A 3 mm cable hangs in a moving loop under a fixed plate. This bracket holds the loop's still end, pointing straight down.

Take the origin midway between two M3 threads in the plate's underside, 14 mm apart along y, with z downward. The cable hangs at x = −9, y = −12.5. A nylon P-clip 7 mm wide grips it; the clip's flat base lies 2.5 mm from the cable's centre, at x = −6.5, and its M3 screw is at y = −6.5. Above the clip the cable turns toward +y and runs level at z = 3, with a bend radius of 9 mm or more. Beyond x = −9 there is a cable slot in the plate, which must stay open.

The cable weighs next to nothing, but allow for a 20 N tug by hand. Clean, dry air. Yearly need: 200.

Two flat faces at right angles are what the job asks for, and extruded 6061 angle of 20 × 10 × 3 mm has them already. A 22 mm length is sawn off and drilled in a jig, so nothing is bent or milled.

The short leg lies against the plate with two 3.4 mm holes, 4 mm from its ends. They sit 6.5 mm from the long leg's outer face, which puts that face where the clip's base must be and leaves the slot open. A 5.7 mm screw head just fits between the long leg and the short leg's edge.

The clip's thread goes straight through the long leg, 16 mm below the plate. The clip's upper edge is then 12.5 mm down, so the cable can turn level on a 9.5 mm radius. A 20 N tug at the clip bends the leg with 20 × 13 / 33 = 8 MPa, so 3 mm is ample and also gives the M3 thread six turns.

The model, in build123d:

```python
"""Loop bracket, in the brief's axes but with the origin at its x = -6.5, on the long leg's outer face; z points down from the plate."""

from build123d import *

CLEAR = {3: 3.4, 4: 4.5, 5: 5.5}  # ISO 273 clearance holes
ANGLE_H = 20
ANGLE_W = 10
ANGLE_T = 3
ANGLE_L = 22
ANGLE_HOLES, ANGLE_CLIP = [(6.5, -7), (6.5, 7)], (-6.5, 16)
HIGH = (Align.CENTER, Align.CENTER, Align.MAX)


def above(points, z):
    """Hole places on a face that looks up."""
    return Locations(*[Pos(x, y, z) for x, y in points])


def bore(d, depth, lead_in=0):
    """A flat-bottomed hole at the current places."""
    Cylinder(d / 2, depth, align=HIGH, mode=Mode.SUBTRACT)
    if lead_in:
        Cone(d / 2, d / 2 + lead_in, lead_in, align=HIGH, mode=Mode.SUBTRACT)


t = ANGLE_T
with BuildPart() as angle:
    with BuildSketch(Plane.XZ):
        Polygon((0, 0), (ANGLE_W, 0), (ANGLE_W, t), (t, t), (t, ANGLE_H), (0, ANGLE_H), align=None)
    extrude(amount=ANGLE_L / 2, both=True)
    with above(ANGLE_HOLES, t):
        bore(CLEAR[3], t)
    with Locations(Plane.YZ.offset(t)), Locations(ANGLE_CLIP):
        bore(3, t)

result = angle.part
```
